- A small brace from the body of a quadcopter out to the middle of a flat side bar, holding the bar against sideways knocks.
- Datum: the screw axis at the body, on the top face of the floor plate, mm. The strut rests on this face. An M3 screw comes up through the plate and needs a thread in the strut.
- At the outer end the strut lies against the underside of the bar, which is 6 above the datum face. The M3 screw there is 90.3 from the datum in plan, comes from below, and finds its thread in the bar.
- Both seats are level.
- At full thrust the bar rises by up to 2.5.
- Aerial leads run along the strut and need places for cable ties up to 3 wide.
- One part for both sides of the craft: 6,000 a year, no press tools.

The two seats are level but not at the same height. In 1.52 mm sheet the strut must climb 4.48 mm between them. Pulled flat by its screws it would sit under constant stress, so it gets two bends of 3.3 degrees, each 6.5 mm from its eye.

7075-T6 cracks in tight bends. The inside radius is therefore 6.5 mm, over four times the thickness. The blank is laser-cut, its eyes are drilled to size, and a brake makes the bends.

When the bar rises 2.5 mm, the strut flexes. The end moment of about 0.29 N m gives some 140 MPa across an eye, which the metal bears.

Both eyes have the same 4.2 mm hole. Either can take the clinch nut for the body screw, and the other gives the outer screw some play. The eye radius is 4.8 mm, the least that an M3 clinch nut calls for between the hole's centre and the edge. At 4.5 mm the eye would be 0.3 mm short, and its rim might bulge or crack when the nut is pressed in. Four slots, 8 × 3.5 mm, take the ties along the 7.5 mm wide strip.

CAD program (CadQuery, mm):

```python
"""Strut."""

import math
import cadquery as cq

ARM_T = 6
BRACE_T = 1.52
NUT_HOLE = 4.2  # seat of an M3 clinch nut, left sharp
STRUT_BOLT = (29, -0.5)
BAR_MIDDLE = (119, -8)
STRUT_EYE_R = 4.8  # least distance from an M3 clinch nut's centre to the edge
STRUT_W, STRUT_BLEND_R = 7.5, 4
STRUT_SLOT, STRUT_SLOTS, STRUT_SLOT_FIRST, STRUT_SLOT_PITCH = (8, 3.5), 4, 22.5, 17.5
STRUT_RISE = ARM_T - BRACE_T  # the strut's climb: the bar's height over the floor plate, less the sheet
STRUT_BEND_AT, STRUT_BEND_R = 6.5, 6.5
STRUT_L = math.dist(STRUT_BOLT, BAR_MIDDLE)


def strut_plan(length):
    """A strut seen from above. Either eye takes the nut, so that it fits either way round; the other gives the bar's screw play."""
    ends = [(0, 0), (length, 0)]
    slots = [(STRUT_SLOT_FIRST + k * STRUT_SLOT_PITCH, 0) for k in range(STRUT_SLOTS)]
    below, height = (0, 0, -ARM_T), 3 * ARM_T
    return (
        cq.Workplane("XY", origin=below)
        .center(length / 2, 0)
        .rect(length, STRUT_W)
        .extrude(height)
        .union(cq.Workplane("XY", origin=below).pushPoints(ends).circle(STRUT_EYE_R).extrude(height))
        .edges("|Z")
        .edges(">Y or <Y")
        .fillet(STRUT_BLEND_R)
        .cut(cq.Workplane("XY", origin=below).pushPoints(slots).slot2D(*STRUT_SLOT).extrude(height))
        .cut(cq.Workplane("XY", origin=below).pushPoints(ends).circle(NUT_HOLE / 2).extrude(height))
    )


past = 2 * STRUT_EYE_R
slope = math.atan2(STRUT_RISE, STRUT_L - 2 * STRUT_BEND_AT)
bend_x = STRUT_BEND_AT - (STRUT_BEND_R + BRACE_T / 2) * math.tan(slope / 2)  # centre of the lower bend
bend_z = BRACE_T + STRUT_BEND_R


def bend_end(radius):
    """Where the lower bend runs into the slope, at a radius from the bend's centre."""
    return bend_x + radius * math.sin(slope), bend_z - radius * math.cos(slope)


def opposite(point):
    """The same point of the upper bend: the profile is alike when turned half round."""
    return STRUT_L - point[0], ARM_T - point[1]


under_end, top_end = bend_end(STRUT_BEND_R + BRACE_T), bend_end(STRUT_BEND_R)
sheet = (
    cq.Workplane("XZ")
    .moveTo(-past, 0)
    .lineTo(bend_x, 0)
    .tangentArcPoint(under_end, relative=False)
    .lineTo(*opposite(top_end))
    .tangentArcPoint(opposite((bend_x, BRACE_T)), relative=False)
    .lineTo(STRUT_L + past, STRUT_RISE)
    .lineTo(STRUT_L + past, ARM_T)
    .lineTo(*opposite((bend_x, 0)))
    .tangentArcPoint(opposite(under_end), relative=False)
    .lineTo(*top_end)
    .tangentArcPoint((bend_x, BRACE_T), relative=False)
    .lineTo(-past, BRACE_T)
    .close()
    .extrude(past, both=True)
)

result = sheet.intersect(strut_plan(STRUT_L))
```
